A field robot carries its solar roof on a welded steel frame, and this member closes the frame at the front. It fits between two lengthwise rails, 30 mm square, whose inner faces are 2,140 mm apart. Measured from its middle, two horizontal M6 through bolts at ±100 mm hold a mast plate to its front face, module edges rest on top at ±247 mm, and 330 mm leg mounts are welded underneath, centred at ±750 mm, with a deck and two trays between them. A driving leg can push up with 1.47 kN as far in as ±650 mm, while the rails, with centres at ±1,085 mm, hold the ends. It lives in rain and soil; 12 are needed a year.

The load bends the member with 1,470 × 435 = 639 Nm. A 50 × 30 × 2.5 hollow section has a modulus of 3,430 mm³ with its rounded corners, so it sees 186 MPa of the 235 that S235 allows. The 30 mm height matches the rails, and the 50 mm width gives the leg mounts a broad face to be welded to.

It is sawn to 2,140 mm and drilled in a jig. The mast bolts cross at mid-height, where vertical bending causes no stress. Their 10.2 mm holes are wide enough for a sleeve round each bolt, without which tightening would squeeze the thin walls together.

The rails close both ends when welded. A 4 mm vent near each end lets the hot gas out, and it is in the underside so that water drains. Powder coat follows once the frame is welded.

CAD program (CadQuery, mm):

```python
"""Front beam."""

import cadquery as cq

WIDTH = 2200
BEAM_W, BEAM_H, BEAM_WALL, TUBE_R = 50, 30, 2.5, 4
RAIL = 30
BEAM_L = WIDTH - 2 * RAIL
VENT = 4
LONG_SLEEVE = (10, 1.5)
PLATE_BOLT_X = 100

bore = (
    cq.Workplane("XY")
    .box(BEAM_L, BEAM_W - 2 * BEAM_WALL, BEAM_H - 2 * BEAM_WALL)
    .edges("|X")
    .fillet(TUBE_R - BEAM_WALL)
)
tube = cq.Workplane("XY").box(BEAM_L, BEAM_W, BEAM_H).edges("|X").fillet(TUBE_R).cut(bore)

vents = (
    cq.Workplane("XY", origin=(0, 0, -BEAM_H / 2))
    .pushPoints([(-1030, 0), (1030, 0)])
    .circle(VENT / 2)
    .extrude(5)
)
sleeve_holes = (
    cq.Workplane("XZ")
    .pushPoints([(-PLATE_BOLT_X, 0), (PLATE_BOLT_X, 0)])
    .circle((LONG_SLEEVE[0] + 0.2) / 2)
    .extrude(BEAM_W, both=True)
)

result = tube.cut(vents).cut(sleeve_holes)
```
